Operators read and touch a small screen on the tower of a driverless truck. This part carries the screen and closes its electronics in from the front and sides.

Datum: centre of the front face.

- Touch screen: a 204 × 146 mm bezel lies on the face; its body, 176 × 120 mm, reaches 32 mm behind. Four M4 threads in the bezel, on 190 × 100 mm, are screwed from behind.
- Back plate: 234 × 169 mm, 3 mm thick, fixed to the tower. Four pillars with M4 threads, 70 mm long, stand on it at 216 × 152 mm and carry this part.
- Cables need the space behind the screen.
- Room: 270 × 200 mm seen from the front.
- Load: a hand pushing with 150 N.
- Indoors, wiped with damp cloths; in full view. 300 a year.

The housing is a tray, open at the back, that goes over the pillars and is held by four screws from the front. Taking them out frees screen and tray together. It is cut from 2 mm DC01 sheet, which folds without cracking, and powder coated. A moulding would need a tool that 300 a year hardly repay.

The face is 240 × 175 mm, so the walls pass outside the back plate with 1 mm to spare all round. Their depth follows from the stack: 2 mm of face, 70 mm of pillar and 3 mm of plate make 75 mm, and the edges end flush.

The opening is 178 × 122 mm, 1 mm clear of the screen's body on each side, and the bezel hides its edge. Each pillar stands 29 mm from the nearest screen screw, so a push crosses little unsupported sheet. Bends have a 5 mm inner radius. They stop 7 mm short of each front corner. Folding alone leaves four holes there, 5 mm square seen from the front, through which damp and dirt reach the electronics. From each hole a 0.4 mm seam between the walls runs on to the back edge, and lets damp in too. So these corners and seams are welded shut and ground flush, ahead of the powder coat. A copper backing keeps the welds flat inside, where the tray passes the back plate. The program draws the tray as welded.

CAD program (FreeCAD, mm):

```python
"""Screen housing. A tray with its face on z = 0 and its walls toward -z."""

import FreeCAD as App
import Part
from FreeCAD import Vector

SIDES = (-1, 1)
CLEAR = {3: 3.4, 4: 4.5, 5: 5.5, 6: 6.6, 8: 9, 10: 11, 12: 13.5, 16: 17.5}  # ISO 273 medium
HOUSING = (240, 175, 75)
HOUSING_T = 2
HOUSING_R = 5
HOUSING_SCREWS = (216, 152)
DISPLAY_BODY = (176, 120, 32)
DISPLAY_SCREWS = (190, 100)


def grid(spacing, x=0, y=0):
    """The corners of a rectangular screw pattern; a pair if one spacing is 0."""
    return sorted({(x + i * spacing[0] / 2, y + j * spacing[1] / 2) for i in SIDES for j in SIDES})


def block(x, y, z):
    """A box between two values on each axis."""
    return Part.makeBox(abs(x[1] - x[0]), abs(y[1] - y[0]), abs(z[1] - z[0]), Vector(min(x), min(y), min(z)))


def drill(shape, places, d, depth):
    """Holes that run from each place against its z."""
    return shape.cut([Part.makeCylinder(d / 2, depth, Vector(x, y, -depth)) for x, y in places])


def tray_body(inset):
    """The tray's outer body, or the hollow that lies inset under it; the bends round its front edges."""
    w, h, deep = HOUSING
    body = block((inset - w / 2, w / 2 - inset), (inset - h / 2, h / 2 - inset), (-deep - inset, -inset))
    front = [e for e in body.Edges if abs(e.CenterOfMass.z + inset) < 0.001]
    return body.makeFillet(HOUSING_R + HOUSING_T - inset, front)


housing = tray_body(0)  # folded from one sheet; its corners and seams are drawn welded shut and ground flush
housing = housing.cut(tray_body(HOUSING_T))
housing = housing.cut(block((-DISPLAY_BODY[0] / 2 - 1, DISPLAY_BODY[0] / 2 + 1), (-DISPLAY_BODY[1] / 2 - 1, DISPLAY_BODY[1] / 2 + 1), (-HOUSING_T, 0)))
housing = drill(housing, grid(DISPLAY_SCREWS) + grid(HOUSING_SCREWS), CLEAR[4], HOUSING_T)

result = housing.removeSplitter()
Part.show(result)
```
